This panel closes the front and the rear of a small robot's body; one part has to do both.

Depths are from the body's end plane, heights and widths from the middle of the end.

- It fits over two side panels, outer faces 133 mm apart. Their flanges' outer faces are 43 mm apart and start at depth 14, with M3 threads at depth 21, ±59.5 mm across, top and bottom.
- The side panels' webs start at depth 2.5, there 21.4 mm high, and widen at 45° to 33 mm.
- Deck and floor begin at depth 29.5; their outer faces are 47 mm apart.
- At the rear it holds a toggle switch (M6 bush, washer tab 6.7 mm off its axis, 2 mm wide) between two M12 sockets with 15 mm flanges.
- At the front, users fit M12 lamps, sensors that look ahead, with M2.5 screws, and sensors that look at the floor, with M3 screws.
- It must slide on by hand after coating, at a rate of 3,000 panels a year.

The side panels already suggest the section: an upright face, two 45° slopes and two lips. Four 45° bends in 2 mm 5052-H32 aluminium make it from one laser-cut blank, which is then powder coated.

The lips are 43.5 mm apart inside, so there is 0.5 mm of play over the flanges. The coat takes about half, and the screws close the rest. A milled 0.8 mm lead-in on each lip's inner edge helps it slide on. The lips end at depth 29, 0.5 mm short of deck and floor.

The face is 23.5 mm high, with about 20 mm flat between bends, enough for the sockets' 15 mm flanges. Two 12.4 mm holes, 47 mm apart, take lamps or sockets. Between them a 7 mm hole takes the switch, and one of the eight 2.8 mm holes round it holds the washer's tab. Two similar four-hole groups take sensors that look ahead, on M2.5 screws.

Nine 3.2 mm holes in each slope carry sensors at 45°, the lower ones facing the floor. Each lip has five more. Holes near the bends are drilled after bending.

CAD program (build123d, mm):

```python
"""End panel. The outside of the upright face lies on z = 0; slopes and lips rise along +z."""

from math import radians, tan
from build123d import *

BODY_L, BODY_W, BODY_H = 208, 133, 47
SHEET = 2
BEND_R = 2  # inside radius of every bend
SEAM = 0.5  # gap between neighbouring panels, before the coat
M3_CLEAR = 3.4
SPARE_D = 3.2  # holes for the user's boards and sensors
SCREW_Y = 59.5  # line of the body screws
LIP_SCREW_X = 83
DECK_L = 149
NOSE = 12  # leg of the 45 degree slopes; the lower slope and lip mirror the upper ones
LIP_PLAY = 0.5  # of the lips over the side panels' flanges; the coat takes half, and the screws close the rest
LIP_LEAD = 0.8  # lead-in under each lip's edge
END_H = BODY_H + LIP_PLAY
FACE_H = END_H - 2 * NOSE
END_DEPTH = (BODY_L - DECK_L) / 2 - SEAM
LIP_HOLE_AT = BODY_L / 2 - LIP_SCREW_X  # from the end face
LIP_HOLES, LIP_PITCH = 5, 18
SLOPE_HOLES, SLOPE_PITCH = 9, 15
ROSETTE_D, ROSETTE_R, ROSETTE_HOLE_D = 7, 6.7, 2.8
ROSETTE_SPAN = 89  # between the two four-hole rosettes
LAMP_D, LAMP_SPAN = 12.4, 47  # for M12 lamps and sockets, with room for the coat
LAMP_SHIFT = -2.5  # the lamp holes and the eight-hole rosette stand off centre
ROSETTES = [(-ROSETTE_SPAN / 2, 4), (LAMP_SHIFT, 8), (ROSETTE_SPAN / 2, 4)]  # place across the face, holes


def end_face_holes():
    """Lamp holes and sensor rosettes of the upright face."""
    with BuildSketch() as holes:
        for x, count in ROSETTES:
            with Locations((x, 0)):
                Circle(ROSETTE_D / 2)
                with PolarLocations(ROSETTE_R, count):
                    Circle(ROSETTE_HOLE_D / 2)
        with Locations((LAMP_SHIFT, 0)), GridLocations(LAMP_SPAN, 0, 2, 1):
            Circle(LAMP_D / 2)
    return holes.sketch


half = [(FACE_H / 2, 0), (END_H / 2, NOSE), (END_H / 2, END_DEPTH)]
shift = SHEET * tan(radians(22.5))
inner = [(FACE_H / 2 - shift, SHEET), (END_H / 2 - SHEET, NOSE + shift), (END_H / 2 - SHEET, END_DEPTH)]
with BuildPart() as panel:
    with BuildSketch(Plane.YZ):
        with BuildLine():
            FilletPolyline(*[(-y, z) for y, z in half[::-1]], *half, radius=BEND_R + SHEET)
            FilletPolyline(*[(-y, z) for y, z in inner[::-1]], *inner, radius=BEND_R)
            for side in (-1, 1):
                Line((side * END_H / 2, END_DEPTH), (side * (END_H / 2 - SHEET), END_DEPTH))
        make_face()
    extrude(amount=BODY_W / 2, both=True)
    chamfer(panel.edges().filter_by(Axis.X).group_by(Axis.Z)[-1].sort_by(Axis.Y)[1:3], LIP_LEAD)
    extrude(end_face_holes(), amount=SHEET, mode=Mode.SUBTRACT)
    for side in (-1, 1):
        slope = Plane((0, side * (FACE_H + NOSE) / 2, NOSE / 2), x_dir=(1, 0, 0), z_dir=(0, -side, 1))
        lip = Plane((0, side * END_H / 2, LIP_HOLE_AT), x_dir=(1, 0, 0), z_dir=(0, -side, 0))
        with BuildSketch(slope):
            with GridLocations(SLOPE_PITCH, 0, SLOPE_HOLES, 1):
                Circle(SPARE_D / 2)
        extrude(amount=SHEET, mode=Mode.SUBTRACT)
        with BuildSketch(lip):
            with GridLocations(LIP_PITCH, 0, LIP_HOLES, 1):
                Circle(SPARE_D / 2)
            with GridLocations(2 * SCREW_Y, 0, 2, 1):
                Circle(M3_CLEAR / 2)
        extrude(amount=SHEET, mode=Mode.SUBTRACT)

result = panel.part
```
